Between a robot's forearm and the flat cover of 2 mm aluminium over its cable opening, a joint 1 mm thick must keep out dust and splashes, and be fit for reuse when the cover has been off; 300 a year are needed. From the elbow axis, x along the arm and y across it, cover and seat share an outline through (162, 12), (250, 38), (340, 42), (334, 88) and (156, 92), the opening has corners at (186, 34), (250, 50), (308, 52), (308, 78) and (186, 81), so well rounded at both ends that it spans x = 186 to 308 and y = 40 to 81, and three M4 screws pass at (171, 27), (171, 82) and (322, 66).

Three small screws and a thin cover cannot press a hard gasket tight. A soft closed-cell foam seals at low pressure and springs back when the cover comes off. I choose EPDM, 1.5 mm thick when free, so the 1 mm joint squeezes it by a third.

It is cut from sheet by laser, which needs no die for 300 pieces.

The outside follows the cover and the inside follows the opening, so no foam hangs into the cable way. The band between them is at least 10 mm wide. The three screw holes are 7.5 mm and lie in the wider ends of the band, with foam all round them, so dust cannot creep in along the screws.

Foam alone cannot stop the screws at 1 mm, and they would crush it. So a steel ring, 4.3 x 8 x 1, sits round each screw and sets the joint. Its hole in the foam is half a millimetre tight, so the ring stays in the gasket when the cover comes off.

Between the screws the cover bows: at a third, soft EPDM foam pushes back with about 35 kPa, which on the two long bands, 23 mm wide together, makes 0.8 N/mm. Over the 150 mm between the screws this would bow 2 mm aluminium by 2 mm, four times the 0.5 mm of squeeze, so halfway along the foam would hardly be pressed and splashes could pass. I therefore ask the cover's designer for 3 mm steel, with the same outline and holes; the gasket is tight only under that. It is ten times as stiff and bows by 0.2 mm, which leaves 0.3 mm of squeeze, a fifth of the foam. M4 x 10 screws still reach 6 mm into the arm. The model below shows neither the rings nor the cover.

CAD program (CadQuery, mm):

```python
"""Access gasket."""

import cadquery as cq

ACCESS = [(162, 12), (250, 38, 150), (340, 42, 8), (334, 88, 8), (156, 92)]
GASKET_FREE = 1.5
ACCESS_SCREWS = [(171, 27), (171, 82), (322, 66)]
ACCESS_WINDOW = [(186, 34, 20), (250, 50, 60), (308, 52, 12), (308, 78, 12), (186, 81, 16)]  # the forearm's opening, round at both ends because the wall round it carries the arm's twist
SCREW_RING, RING_GRIP = (4.3, 8, 1), 0.5  # a steel ring round each screw sets the joint's 1 mm; its hole is smaller by the grip, so that the foam holds it


def prism(points, thickness, radius=5.0):
    """A polygon's prism with rounded corners; a third number is that corner's own radius."""
    solid = cq.Workplane("XY").polyline([point[:2] for point in points]).close().extrude(thickness)
    for x, y, *own in points:
        corner = cq.selectors.NearestToPointSelector((x, y, thickness / 2))
        solid = solid.edges(corner).fillet(own[0] if own else radius)
    return solid


screw_holes = (
    cq.Workplane("XY")
    .pushPoints(ACCESS_SCREWS)
    .circle((SCREW_RING[1] - RING_GRIP) / 2)
    .extrude(GASKET_FREE)
)

result = prism(ACCESS, GASKET_FREE).cut(prism(ACCESS_WINDOW, GASKET_FREE)).cut(screw_holes)
```
